At the front of a slow unattended trolley, a bumper must meet people and crates before anything else does, and slide back 30 mm.

Measured forward from the front of the housing, sideways from the middle, and up from the floor:
- The housing is 670 mm wide.
- Behind it the trolley is wider: the beam over the front wheels reaches 394 mm to each side, 260 to 300 mm up, and the side wheels' axle reaches 423 mm.
- A fixed deck reaches 350 mm forward and 333 mm to each side, with its top at 243 mm. Its front corners are cut off from (233, 333) to (350, 213).
- Four sliding studs with M5 threads carry the bumper, at 50 and 210 mm forward and 222 mm up. Their outer ends stand 674 mm apart.
- Contact is wanted at least from 200 to 290 mm high, over the full front.
- Springs push it out with 43 N, rising to 89 N.
- It may reach 410 mm forward.
- It should be easy to see. One per trolley, 40 a year.

A single strip bent round the deck gives an unbroken front with no joints to catch. I cut it from 3.04 mm S235, fold it four times, weld a wing to each side and paint it amber.

The strip is 120 mm high, from 183 to 303 mm above the floor. Its front lies 385 mm ahead, which leaves 32 mm to the deck: the 30 mm of travel and 2 mm over. The corners are cut at 45° over 120 mm, like the deck's, and still clear it by about 3 mm when pushed right back.

The inner faces of the legs are 674 mm apart, on the studs' ends. That lets them pass the housing with 2 mm on each side. From 16 mm behind the corner bends the legs are only 60 mm high, up to the deck's level; the contact height matters at the front.

Four 5.5 mm holes take the studs' screws. The thickness is for knocks, since the springs' 89 N hardly loads it.

The strip alone would not meet everything first. It reaches 340 mm to each side, but the front wheels' beam reaches 394 mm and the side wheels' axle 423 mm, so they could strike a person's leg that passes beside the bumper. A wing of the same sheet therefore carries each corner's slope on to 425 mm from the middle, over the strip's full height of 120 mm. It is welded to the corner bend, with the seam ground smooth in front, and its end is turned back by 20 mm so that no sheet edge meets a leg. The front studs' screws have about 50 mm of room behind the wings, enough for a bent key.

The springs' 89 N at a wing's end, 85 mm out from the bend, put about 41 N/mm² on its root, well below the steel's 235. But a push there also turns the band on its studs, which are 160 mm apart, and it could bind if their friction is above 160 / (2 × 425) = 0.19. So the studs are greased, and the first trolley still has to show that a push on either wing's end slides the band right back.

CAD program (build123d, mm):

```python
"""Nose band. The origin lies on the housing's front (HOOD_X[0]), in the middle, at the band's lower edge, 183 mm above the floor; forward is -x. Pushed back, its legs pass outside the housing."""

from build123d import *

Y = Vector(0, 1, 0)
Z = Vector(0, 0, 1)
UP = (Align.CENTER, Align.CENTER, Align.MIN)
CLEAR = {3: 3.4, 4: 4.5, 5: 5.5, 6: 6.6, 8: 9, 10: 11, 12: 13.5, 14: 15.5}
STEEL_MID, STEEL_MID_R = 3.04, 4
HALF = 335  # half the width
HOOD_X = (-550, -220)
NOSE_X, NOSE_CORNER, NOSE_Z, NOSE_DECK_Z, NOSE_TOP = -935, 120, 183, 243, 303
BUMPER_INSIDE = HALF + 2
WING_HALF, WING_LIP = 425, 20  # half the width over the wings: the beam and the axle behind them reach 394 and 423; the wings' ends are turned back
STUD_X = (-760, -600)
STUD_Z = 222


def aim(at, along, across=None):
    """A place whose z axis points along."""
    return Location(Plane(origin=at, x_dir=across, z_dir=along))


def block(x, y, z, mode=Mode.ADD):
    """A box between the limits x, y and z."""
    with Locations(tuple(sum(v) / 2 for v in (x, y, z))):
        Box(*(abs(v[1] - v[0]) for v in (x, y, z)), mode=mode)


def pierce(spots, along, d, depth):
    with Locations(*[aim(at, along) for at in spots]):
        Cylinder(d / 2, depth, align=UP, mode=Mode.SUBTRACT)


def fold(plane, points, thick, r, span):
    """Folded sheet: one face runs through points, the metal lies to their left, and it spans these limits along the plane's normal."""
    face = [Vector(p) for p in points]
    lefts = [Z.cross(b - a).normalized() for a, b in zip(face, face[1:])]
    other = [p + (m + n) * (thick / (1 + m.dot(n))) for p, m, n in zip(face, lefts[:1] + lefts, lefts + lefts[-1:])]
    with BuildSketch(plane.offset(min(span))) as section:
        Polygon(*face, *other[::-1], align=None)
        for p, q, m, n in zip(face[1:], other[1:], lefts, lefts[1:]):
            outer, inner = (p, q) if m.cross(n).Z > 0 else (q, p)
            fillet(section.vertices().sort_by_distance(inner)[0], r)
            fillet(section.vertices().sort_by_distance(outer)[0], r + thick)
    extrude(section.sketch, abs(span[1] - span[0]), dir=plane.z_dir)


NOSE_LENGTH = HOOD_X[0] - NOSE_X
BAND_HALF = BUMPER_INSIDE + STEEL_MID

knee, y, tip = NOSE_CORNER - NOSE_LENGTH, BAND_HALF, BAND_HALF - NOSE_CORNER
elbow = knee + WING_HALF - y  # the wings carry on the corners' 45 degrees
with BuildPart() as band:
    fold(Plane.XY, [(0, y), (knee, y), (-NOSE_LENGTH, tip), (-NOSE_LENGTH, -tip), (knee, -y), (0, -y)], STEEL_MID, STEEL_MID_R, (0, NOSE_TOP - NOSE_Z))
    block((knee + 16, 0), (-y, y), (NOSE_DECK_Z - NOSE_Z, NOSE_TOP - NOSE_Z), Mode.SUBTRACT)
    pierce([(x - HOOD_X[0], -y, STUD_Z - NOSE_Z) for x in STUD_X], Y, CLEAR[5], 2 * y)
    # The wings, welded to the corner bends; the seam fills the bend's round and is ground smooth
    fold(Plane.XY, [(elbow + WING_LIP, WING_HALF), (elbow, WING_HALF), (knee, y)], STEEL_MID, STEEL_MID_R, (0, NOSE_TOP - NOSE_Z))
    fold(Plane.XY, [(knee, -y), (elbow, -WING_HALF), (elbow + WING_LIP, -WING_HALF)], STEEL_MID, STEEL_MID_R, (0, NOSE_TOP - NOSE_Z))

result = band.part
```
